Each drive wheel of a small floor robot turns with its last gear on one axle, carried by a swinging arm. We need 2,000,000 axles a year, two per robot.

Distances run along the axle from the arm plate's wheel-side face, positive away from the wheel.

- Wheel, plastic: 4.9 mm bore from -12.2 to -4.8, with a stop at -12.2, the rim of a 4.6 mm hole that runs on into the hub. The tyre's middle is at -11.6.
- Inner bush, sintered bronze: 5 mm bore, -3 to 2.
- Gear, plastic: 3.9 mm bore, 2.2 to 12.
- Outer bush, sintered bronze, in a cover fitted last: 3 mm bore, 12.2 to 15.2. The cover's outer face is at 16.2, and nothing may stand beyond it.
- The wheel is joined to the axle first. The axle then passes through the inner bush, and the gear goes on from the far side.
- Loads: 60 N at the tyre, square to the axle, 0.6 N m at the peak, and 39 N at the gear's teeth, about 9.4 along.
- Indoor dust; the gears are greased.

Everything beyond the wheel is threaded on from one end, so the axle must only get thinner that way. I make it in three steps: 4.97, 4 and 2.97 mm. The outer two run in the bushes with 0.03 mm of play. The wheel's seat is 0.07 mm over its bore and the gear's 0.1 mm, so both press on. How well the plastic holds 0.6 N m after it has relaxed needs a test.

The wheel's stop at -12.2 mm needs a smaller hole. The axle's bevelled end is 4.17 mm across and slips about 0.2 mm into one of 4.6 mm, which brings the wheel that much nearer to the arm. I have asked the wheel's designer to narrow the hole to 3 mm, which gives the axle's end a rim almost 0.6 mm wide to stand on.

The first step ends at 2.2 mm and stops the gear there, 0.2 mm clear of the inner bush.

That step is also the weakest section. Wheel and tooth loads bend it with about 570 N mm, or 570 / 6.28 = 91 MPa. Peak torque adds 48 MPa of shear, 123 MPa combined, which low-carbon steel hardened by cold forming carries.

The shape suits extrusion from wire in two blows: steps that fall one way, with short cones between them. Turning two million would waste metal and time. The axle ends at 15.9 mm, 0.3 mm inside the cover's outer face. It can slide 0.2 mm before the gear meets the outer bush, so an axle flush with the cover would come to stand 0.2 mm beyond it. This one stays 0.1 mm inside, and still fills the outer bush.

CAD program (CadQuery, mm):

```python
"""Axle."""

import cadquery as cq

PLATE = 2
CASE_H = 12.2

AXLE_STEPS = ((4.97, -12.2), (4, PLATE + 0.2), (2.97, CASE_H - 0.2), (0, CASE_H + 3.7))  # diameter, and where it begins; the end stays inside the cover when the axle slides

(d1, z1), (d2, z2), (d3, z3), (_, z4) = AXLE_STEPS

result = (
    cq.Workplane("XZ")
    .polyline([(0, z1), (d1 / 2 - 0.4, z1), (d1 / 2, z1 + 0.4), (d1 / 2, z2 - 0.3), (d2 / 2, z2), (d2 / 2, z3 - 0.5), (d3 / 2, z3), (d3 / 2, z4 - 0.3), (d3 / 2 - 0.3, z4), (0, z4)])
    .close()
    .revolve(360, (0, 0, 0), (0, 1, 0))
)
```
